Between the body and the abdomen of an animatronic spider is a gap that must look like skin and keep out blown rain. The abdomen nods up to 10.4° each way about a cross axis, 25 times a minute.

Datum: the centre of that hinge, with a line running back along the neck. The body ends in a ball whose surface lies 99 mm from this line; it offers a seat from 6 to 20 mm behind the datum. The abdomen has a round opening, 220 mm across, with a seat from 60 to 78 mm behind the datum; toward the bottom the seat gets shorter, and ends at about 72.5 mm.

The cover goes on last but one, when the abdomen's frame, 422 mm across, is already hanging behind the neck. It should add no noticeable load to the drive. Each figure needs one complete cover, and we build 20 figures a year.

A closed ring could not pass the 422 mm frame, so the cover is two equal halves, glued together round the neck. Both come from one mould.

Neoprene, 2 mm thick, stands weather and flexes easily. A front cuff 14 mm long, 99 mm in inside radius, sits on the ball. A rear cuff 18 mm long, 110 mm in outside radius, sits in the opening. At the bottom its last 5.5 mm stand free inside the abdomen; behind the bend about 10 mm are left there to glue.

The section between them must follow the swing without stretching. At the end of the stroke, the facing edges of the cuffs move from 41 mm to about 59 mm apart on the opening side. A straight sleeve would have to stretch by almost half. One fold out to about 115 mm radius and one in to about 98 mm give about 61 mm of wall along the curve, so the rubber only unfolds. Bends of 5 mm radius spread the flexing. The open half-round shape lifts straight off its core.

The model, in CadQuery:

```python
"""Waist gaiter. One half."""

import math
import cadquery as cq

GAITER_T = 2
GAITER_BEND = 5
WAIST_GAITER = [(6, 100), (20, 100), (33, 120), (48, 94), (60, 109), (78, 109)]  # behind the pivot, radius in the middle of the wall
rows = WAIST_GAITER
arc = 180


def bends(offset):
    """Start, middle and end of each bend, at an offset outward from the middle of the wall."""
    arcs = []
    for before, corner, after in zip(rows, rows[1:], rows[2:]):
        p = cq.Vector(*corner)
        u = (cq.Vector(*before) - p).normalized()
        v = (cq.Vector(*after) - p).normalized()
        w = (u + v).normalized()
        half = u.getAngle(v) / 2
        center = p + w * (GAITER_BEND / math.sin(half))
        radius = GAITER_BEND - math.copysign(1, w.y) * offset
        start = (p + u * (GAITER_BEND / math.tan(half)) - center).normalized()
        end = (p + v * (GAITER_BEND / math.tan(half)) - center).normalized()
        arcs.append([((center + d * radius).x, (center + d * radius).y) for d in (start, w * -1, end)])
    return arcs


inside = bends(-GAITER_T / 2)
outside = bends(GAITER_T / 2)
(x0, r0), (x1, r1) = rows[0], rows[-1]

sleeve = cq.Workplane("XY").moveTo(x0, r0 - GAITER_T / 2)
for start, middle, end in inside:
    sleeve = sleeve.lineTo(*start).threePointArc(middle, end)
sleeve = sleeve.lineTo(x1, r1 - GAITER_T / 2).lineTo(x1, r1 + GAITER_T / 2)
for start, middle, end in reversed(outside):
    sleeve = sleeve.lineTo(*end).threePointArc(middle, start)
sleeve = sleeve.lineTo(x0, r0 + GAITER_T / 2).close().revolve(arc, (0, 0, 0), (1, 0, 0))

result = sleeve
```
